The outer part of a right wing needs its lower surface, 120 a year. From the root's leading edge, x aft and y outboard, the section is a four-digit one with 2% camber; the chord falls from 220 mm at y 0 to 148 mm at y 1308, the leading edge runs back 24 mm, and the thickness goes from 13.5 to 12%. The inner skin ends at y 758.4 on a rib 9 mm thick (y 754 to 763), which both share. Further ribs stand at y 940, 1120 and 1304, and a rear spar 3 mm thick ends at x 125. The main spar's carbon caps lie at x 53 to 63, and a stringer of rigid foam, 5 mm wide, stands between the skins at x 95 from y 826 to 1294; the skin is glued to both. The tip cap begins at y 1308. An aileron turns about x 134 with a nose radius of up to 7.6 mm. A servo at x 66 to 108, y 763 to 797 must be reachable from below. The wing stands in full sun and carries 1.5 kPa at 8 g.

The skin is a long shallow shell whose outer face matters, so it is formed from ASA sheet in a hollow tool, which gives that face its shape. It ends at the chord plane, where it is glued to the upper skin.

The wall is 1.1 mm, and the ribs lie 0.19 mm inside it to leave room for glue. That glue is elastic: over 549 mm and 40 K, the ASA would grow about 2 mm against the spar. The glue only eases this, for a bed of 0.19 mm can't shear by the 1 mm that each end would move, and the gaps at the ends, 0.24 mm and 0.25 mm, would close first. So the skin must bear up to 0.38% of compression. Between the spar's cap and the foam stringer, 29.5 mm apart, a flat wall of 1.1 mm buckles at 3.75 x (1.1 / 29.5)² = 0.52%, so it holds; without the stringer, over 59 mm, it would buckle at 0.13%.

The skin starts at y 758.6, so it has 4.4 mm of the shared rib to sit on and a gap of 0.24 mm to its neighbour. It runs to x 128.5, 3.5 mm past the rear spar, and so covers the front of the aileron's nose, except close to the tip, where the nose is smallest and the skin ends just ahead of it.

A notch from x 65 to 109, open at the inboard end and reaching y 804, lets the servo in and out.

The part in CadQuery (millimetres):

```python
"""Right outer lower skin."""

import math
import cadquery as cq

HALF_SEAM = 0.09
SPAN, CHORD, TIP_CHORD, SWEEP = 1308, 220, 148, 24
THICK, TIP_THICK, CAMBER = 0.135, 0.12, 0.02
WALL, HINGE = 1.1, 134
TRAILING = 0.7  # half the trailing edge's thickness
RIBS = (0, 110, 220, 400, 580, 754, 940, 1120, 1304)
AILERON_RIB = 5
HINGE_RIB_T = 9
SHROUD = 5.5
SKIN_JOINT, SKIN_GAP = RIBS[AILERON_RIB] + HINGE_RIB_T / 2, 0.24  # each skin is formed in two lengths that butt on the hinge rib
SERVO_WELL = ((65, 109), (SKIN_JOINT, 804))
X = cq.Vector(1, 0, 0)


def brick(xs, ys, zs):
    size = [b - a for a, b in (xs, ys, zs)]
    return cq.Workplane("XY").box(*size, centered=False).translate((xs[0], ys[0], zs[0]))


def airfoil(chord, thick, camber, side, inset=0, count=11):
    """(x, z) along the upper (side 1) or lower face of a NACA four-digit section, from the leading edge."""

    def point(s):
        half = 5 * thick * (0.2969 * s**0.5 - 0.126 * s - 0.3516 * s**2 + 0.2843 * s**3 - 0.1036 * s**4)
        line = camber * (s * (0.8 - s) / 0.16 if s < 0.4 else (0.2 + 0.8 * s - s * s) / 0.36)
        return cq.Vector(chord * s, chord * (line + side * half) + side * TRAILING * s, 0)

    points = [cq.Vector(inset, 0, 0)]
    for k in range(1, count + 1):
        s = 1 - math.cos(math.pi / 2 * k / count)
        way = (point(s + 1e-4) - point(s - 1e-4)).normalized()
        points.append(point(s) + cq.Vector(way.y, -way.x, 0) * (side * inset))
    return points


def panel_points(y, side, inset=0):
    root = airfoil(CHORD, THICK, CAMBER, side, inset)
    tip = airfoil(TIP_CHORD, TIP_THICK, CAMBER, side, inset)
    return [a + (b + X * SWEEP - a) * (y / SPAN) for a, b in zip(root, tip)]


def closed(y, curve, *corners):
    """A spline through the points of curve at station y, closed over the corners by straight lines."""
    path = cq.Workplane("XZ", origin=(0, y, 0)).spline(curve, parameters=list(range(len(curve))))
    for corner in corners:
        path = path.lineTo(*corner)
    return path.close().val()


def panel_section(y):
    return closed(y, panel_points(y, 1)[::-1] + panel_points(y, -1)[1:])


def panel_room(y):
    """The section of the space inside the lower skin."""
    face = panel_points(y, -1, WALL)
    return closed(y, face, (face[-1].x, 3), (face[0].x, 3))


def loft(section, start, stop):
    return cq.Workplane(obj=cq.Solid.makeLoft([section(y) for y in (start, stop)], True))


# Ends ahead of the aileron's hinge, below the glue line in the chord plane
skin = (
    loft(panel_section, 0.25, SPAN - 0.25)
    .cut(loft(panel_room, -5, SPAN + 5))
    .intersect(brick((0, HINGE - SHROUD), (SKIN_JOINT + SKIN_GAP / 2, SPAN), (-30, -HALF_SEAM)))
)

# Notched for the servo
notch = brick(SERVO_WELL[0], (SKIN_JOINT - 10, SERVO_WELL[1][1]), (-30, 0)).edges("|Z").fillet(3)

result = skin.cut(notch)
```
